- Base of a removable sensor unit on the back of a clamp's head, and cover for the openings behind it.
- Datum: x along the head from its cylinder end, y from the middle line.
- At x = 0 the cylinder's flange stands 4 mm proud of the head's back, over y = ±21.
- The head's back is 44 mm wide at its narrowest and flat to about x = 130, then curves away, by 0.2 mm at x = 133. Openings behind the plate reach x = 131 and y = ±10. M3 threads lie at (82, 0) and (106, 0).
- Two switch holders hang behind the plate, each on M3 screws 6.5 mm either side of (60, 0) and (126, 0).
- In front, a housing covers x = 16 to 70, held at (64.75, −16) and (21.25, 16). A board is held at (24, −11) and (24, 7).
- Two 1.5 mm leads with small plugs pass from behind into the housing.
- The unit must come off without disturbing the switch settings.
- Weld spatter; 1,500 a year.

One flat plate can carry holders, board and housing, so the switches are set on the bench and the unit comes off with two screws. It is laser-cut from 3 mm mild steel, which stands up to spatter better than a plastic base, and then drilled and countersunk.

At 132.5 × 44 mm it covers the openings with 2 mm to spare at the end and 12 mm at the sides, and is no wider than the head. Sealant fills the 0.2 mm where the back curves away.

The plate starts at x = 0.5, which leaves a gap of 0.5 mm to the cylinder's flange. The countersunk screws leave it no play to shift away, so if it started at x = 0, a plate cut slightly long would not seat. The gap takes up the few tenths by which cutting and drilling may err.

The two fixing screws lie beyond the housing, so it need not be opened to remove the unit. All six M3 screws are countersunk.

The window for the leads is 12 × 4.5 mm at x = 60, inside the housing's outline. Its narrow side fits between the countersinks of the near holder. Four 4.2 mm holes take clinched standoffs for board and housing. M3 threads in 3 mm of plate would be strong enough, as a nut is only 2.4 mm high, but the standoffs also hold the board 1 mm off the plate and set how far the housing's gasket is squeezed.

The model, in FreeCAD:

```python
"""Sensor plate."""

import FreeCAD as App
import Part
from FreeCAD import Vector

CLEARANCE = {3: 3.4, 5: 5.5, 6: 6.6, 10: 11}
BACK_PLATE_START = 0.5  # clear of the cylinder's flange, which ends at x = 0
BACK_PLATE_L, BACK_PLATE_W, BACK_PLATE_T = 132.5, 44, 3
BACK_SCREWS = [(82, 0), (106, 0)]
M3_SINK_D = 6.9
SWITCHES = [60, 126]  # x of the switches that sense the clamp open and closed
HOLDER_SCREWS = [(0, -6.5), (0, 6.5)]
WINDOW_SIZE = (12, 4.5)  # over the open switch, for both leads
CASE_START = 16
CASE_END = 70
STANDOFF_D = 4.2
STANDOFF_EDGE = 6
BOSS = 10.5
CASE_SCREWS = [(CASE_END - BOSS / 2, STANDOFF_EDGE - BACK_PLATE_W / 2), (CASE_START + BOSS / 2, BACK_PLATE_W / 2 - STANDOFF_EDGE)]
BOARD_AT = (35, -2)
BOARD_HOLES = [(-11, -9), (-11, 9)]


def on_board(spots):
    return [(BOARD_AT[0] + x, BOARD_AT[1] + y) for x, y in spots]


def holder_screws():
    return [(along + x, y) for along in SWITCHES for x, y in HOLDER_SCREWS]


def window():
    length, width = WINDOW_SIZE
    box = Part.makeBox(length, width, BACK_PLATE_T, Vector(SWITCHES[0] - length / 2, -width / 2, 0))
    return box.makeFillet(1.5, [e for e in box.Edges if e.BoundBox.ZLength > BACK_PLATE_T / 2])


plate = Part.makeBox(BACK_PLATE_L, BACK_PLATE_W, BACK_PLATE_T, Vector(BACK_PLATE_START, -BACK_PLATE_W / 2, 0))
plate = plate.cut(window())

for x, y in (*BACK_SCREWS, *holder_screws()):
    plate = plate.cut(Part.makeCylinder(CLEARANCE[3] / 2, BACK_PLATE_T + 2, Vector(x, y, -1)))
    # 90 degree countersink: as deep as its radius
    plate = plate.cut(Part.makeCone(M3_SINK_D / 2, 0, M3_SINK_D / 2, Vector(x, y, BACK_PLATE_T), Vector(0, 0, -1)))

for x, y in (*CASE_SCREWS, *on_board(BOARD_HOLES)):
    plate = plate.cut(Part.makeCylinder(STANDOFF_D / 2, BACK_PLATE_T + 2, Vector(x, y, -1)))

result = plate
Part.show(result)
```
